A rover's wheel arm swings through 24° on this pin, which is supported at both ends. The two brackets are 6 mm thick with 8 mm eyes, and their facing sides are 24 mm apart. Taking the outer bracket's inner side as zero, the arm's two 12 mm plain bushes are centred 4.7 and 19 mm inward. Each bracket feels up to 460 N across the pin. The pin is fixed to the outer bracket first, from outside; the arm follows, and the inner bracket slides on last, so nothing may stick out beyond it. Dust and dry air surround it. Production takes 400 a year.

The assembly order decides the shape: one end must clamp and the other must only slide in. A shoulder at each end of the 11.96 mm journal steps down to a 7.97 mm seat.

An M6 screw from outside pulls the outer shoulder against its bracket. Both seats are 5.4 mm long in a 6 mm plate, so the screw's washer bears on the bracket and not on the pin. The thread begins inside the journal, so the screw's pull does not pass through the seat's 0.9 mm wall; there the bore is a plain 6.2 mm. The journal is 23.8 mm long, 0.2 mm less than the gap, so the inner bracket is not held off.

At the hollow outer seat the bending stress is 460 × 2.7 / 31 = 40 MPa. Stainless 303 turns well and needs no coating on the running surface. Outer seat, journal and thread are cut in one chucking, and the inner seat with the journal in a collet.

The model, in CadQuery:

```python
"""Pivot pin. It is seated in both brackets, and screwed to the outer one.

The outer bracket's inner side is z = 0, and inward is -z.
"""

from math import copysign, radians, tan
import cadquery as cq

PITCH = {3: 0.5, 4: 0.7, 5: 0.8, 6: 1, 8: 1.25}
DRILL_POINT = 118
BODY_X = 134
POD_X = 98
X_T = 6
X_EYE_D = 8
X_IN = BODY_X - X_T
FORK_X = POD_X + X_T  # the inner bracket's side that faces the arm; X_IN is the outer bracket's
SPACER_L = X_IN - FORK_X
BUSH_BORE = 12
BUSH_PRESS = 0.04
SEAT_PLAY = 0.03
JOURNAL_D, JOURNAL_L = BUSH_BORE - BUSH_PRESS, SPACER_L - 0.2
SEAT_L, PIN_BORE, PIN_THREAD, LEAD_IN = X_T - 0.6, 6.2, 16, 0.3  # the pin's thread begins in its journal


def turned(profile):
    """A solid of revolution about z through (radius, z) corners."""
    return cq.Workplane("XZ").polyline(profile).close().revolve(360, (0, 0), (0, 1))


def blind(d, depth):
    """The room of a drilled blind hole, down from z = 0, with the drill's point."""
    point = d / 2 / tan(radians(DRILL_POINT / 2))
    return turned([(0, 0), (d / 2, 0), (d / 2, -depth), (0, -depth - point)])


def tapped(d, depth):
    thread = cq.Workplane("XY").circle(d / 2).extrude(-depth)
    return blind(d - PITCH[d], depth + 3 * PITCH[d]).union(thread)


def led_in(d, start, end):
    """A diameter from start to end along z, with a lead-in at the start."""
    return [(d / 2 - LEAD_IN, start), (d / 2, start + copysign(LEAD_IN, end - start)), (d / 2, end)]


PIN_PROFILE = led_in(X_EYE_D - SEAT_PLAY, SEAT_L, 0) + led_in(JOURNAL_D, 0, LEAD_IN - JOURNAL_L)
PIN_BACK_PROFILE = led_in(X_EYE_D - SEAT_PLAY, -JOURNAL_L - SEAT_L, -JOURNAL_L) + led_in(JOURNAL_D, -JOURNAL_L, LEAD_IN - JOURNAL_L)[:1]

pin = (
    turned([(0, SEAT_L), *PIN_PROFILE, *reversed(PIN_BACK_PROFILE), (0, -JOURNAL_L - SEAT_L)])
    .cut(tapped(6, PIN_THREAD).translate((0, 0, SEAT_L)))
    .cut(blind(PIN_BORE, SEAT_L).translate((0, 0, SEAT_L)))
)

result = pin
```
